Spectators follow our racing drone by its glowing roof. This part is that roof: it covers the pod, spreads the light of an LED board and withstands a hand pressing with 100 N.

Coordinates: y to the rear, h above the deck. The pod's sides are 29 mm apart and end at h = 38; the roof should be flush with them. Two 5 mm spacers cross the pod at (-28, 31) and (64, 30). Other parts sit on them in the middle and leave 1.8 mm free against each side.

The light board is 25 x 85 x 0.8 mm with three rows of LEDs on top, 8.5 mm apart. It must slide out toward the front for repair.

A receiver antenna, a rod 3.2 mm across and 68 mm long, has to lie across the craft at (8.5, 22) and come off by hand. 300 a year.

Undyed PA12 is milky, so a 1.6 mm roof passes the light and blurs the single LEDs. Sintering suits 300 a year and allows ledges, ribs and snap jaws in one piece.

The roof is a channel. Its 1.6 mm walls fit the gap beside the other parts on the spacers and end in lugs with 5.2 mm bores. The roof is 28.8 mm wide, because sintering can add 0.2 mm: at 29 mm, just like the gap between the sides, it could keep them from closing on the spacers. Each wall has 0.1 mm of air on both faces. The walls make it 12.6 mm deep, because it spans 92 mm: 100 N in the middle gives a moment of 2,300 N mm and about 18 MPa at the lower edge, against a strength of about 45 MPa. The weakest place is at y = 8.5, where the slot between the antenna's jaws cuts 1.6 mm into that edge: with a plain 1.6 mm wall, 1,825 N mm would give about 19 MPa in the section that is left, and the slot's round end, 1.25 mm in radius, would raise it about 2.5 times, to some 47 MPa. That is over the strength, and the roof could crack there under the 100 N. So each wall is 1.8 mm thicker on its inside, from 0.2 mm above the slot's end up to the board's ledge and for 8 mm to each side of y = 8.5. The section then has a second moment of area of 1,240 mm4, and its lower edge lies 7 mm from the neutral axis: 1,825 x 7 / 1,240 gives about 10 MPa, and some 26 MPa at the slot's end.

The board slides in over two side ledges and under two ribs, with 0.2 mm of play. The ribs run between the LED rows, and a step at the rear stops the board.

Below each wall, two jaws open downward. Their mouth is 2.5 mm wide, so the 3.2 mm rod snaps in. Printing the roof on its side runs the layers along these jaws.

The model, in CadQuery:

```python
"""Roof diffuser. A channel on both spacers, held between the sides. The light board slides in from the front, over two ledges and under two ribs."""

import cadquery as cq

POD_IN = 14.5
ROOF_HALF = POD_IN - 0.1  # sintering can add 0.2 to the roof's width
POD_H = 38
ROOF_FRONT = -26
ROOF_REAR = 66
ROOF_CORNER = 63
SPACER_D, FRONT_SPACER, REAR_SPACER = 5, (-28, 31), (64, 30)
SPACER_BORE = SPACER_D + 0.2
LUG_R = 4.3
ROOF_T, ROOF_WALL, ROOF_DEEP, LIGHT_Z = 1.6, 1.6, 12.6, 34
LIGHT_L = 85
LIGHT_T = 0.8
LIGHT_Y = 19.5
LED_ROW = 8.5
DIPOLE_AT = (8.5, 22)
DIPOLE_D = 3.2
DIPOLE_LUG = 2.8
JAW_L = 5
BARB = 0.35


def both_sides(half):
    return half + [(-x, *rest) for x, *rest in reversed(half)]


under, inner, (y, h) = POD_H - ROOF_T, ROOF_HALF - ROOF_WALL, DIPOLE_AT


def plan(front):
    """The roof's outline from front to the curved rear edge."""
    return (
        cq.Workplane("XY", origin=(0, 0, under))
        .moveTo(ROOF_HALF, ROOF_CORNER)
        .lineTo(ROOF_HALF, front)
        .lineTo(-ROOF_HALF, front)
        .lineTo(-ROOF_HALF, ROOF_CORNER)
        .threePointArc((0, ROOF_REAR), (ROOF_HALF, ROOF_CORNER))
        .close()
    )


jaw = DIPOLE_D / 2 - BARB
side = (
    cq.Workplane("YZ", origin=(inner, 0, 0))
    .moveTo(ROOF_FRONT, POD_H - ROOF_DEEP)
    .rect(ROOF_CORNER - ROOF_FRONT, ROOF_DEEP, centered=False)
    .extrude(ROOF_WALL)
    .pushPoints([FRONT_SPACER, REAR_SPACER])
    .circle(LUG_R)
    .extrude(ROOF_WALL)
    # the receiver's antenna snaps in from below between two jaws
    .pushPoints([DIPOLE_AT])
    .circle(DIPOLE_LUG)
    .extrude(ROOF_WALL)
    .moveTo(y, (h + POD_H) / 2)
    .rect(2 * DIPOLE_LUG, POD_H - h)
    .extrude(ROOF_WALL)
    .pushPoints([DIPOLE_AT])
    .circle(DIPOLE_D / 2)
    .cutBlind(ROOF_WALL)
    .polyline([(y + dy, h + dh) for dy, dh in both_sides([(jaw + 0.8, -3), (jaw, -1.6), (jaw, 0)])])
    .close()
    .cutBlind(ROOF_WALL)
    .pushPoints([(y, h + JAW_L / 2)])
    .slot2D(JAW_L, 2 * jaw, 90)
    .cutBlind(ROOF_WALL)
    .pushPoints([FRONT_SPACER, REAR_SPACER])
    .circle(SPACER_BORE / 2)
    .cutBlind(ROOF_WALL)
)

rib = (
    cq.Workplane("XY", origin=(LED_ROW / 2, LIGHT_Y, LIGHT_Z + LIGHT_T + 0.2))
    .rect(1.6, LIGHT_L - 6)
    .extrude(under - LIGHT_Z - LIGHT_T - 0.2)
)
ledge = (
    cq.Workplane("XY", origin=(inner - 1.8 / 2, LIGHT_Y, LIGHT_Z))
    .rect(1.8, LIGHT_L - 7)
    .extrude(-1.4)
)
# thickens the wall, down to 0.2 above the slot between the jaws
thick = (
    cq.Workplane("XY", origin=(inner - 1.8 / 2, y, LIGHT_Z))
    .rect(1.8, 16)
    .extrude(-(LIGHT_Z - h - JAW_L - 0.2))
)
half = side.union(ledge).union(thick).union(rib)

top = plan(ROOF_FRONT).extrude(ROOF_T)
end = plan(LIGHT_Y + LIGHT_L / 2 + 0.3).extrude(-(under - LIGHT_Z - 0.5))  # the board's stop

result = top.union(half).union(half.mirror("YZ")).union(end)
```
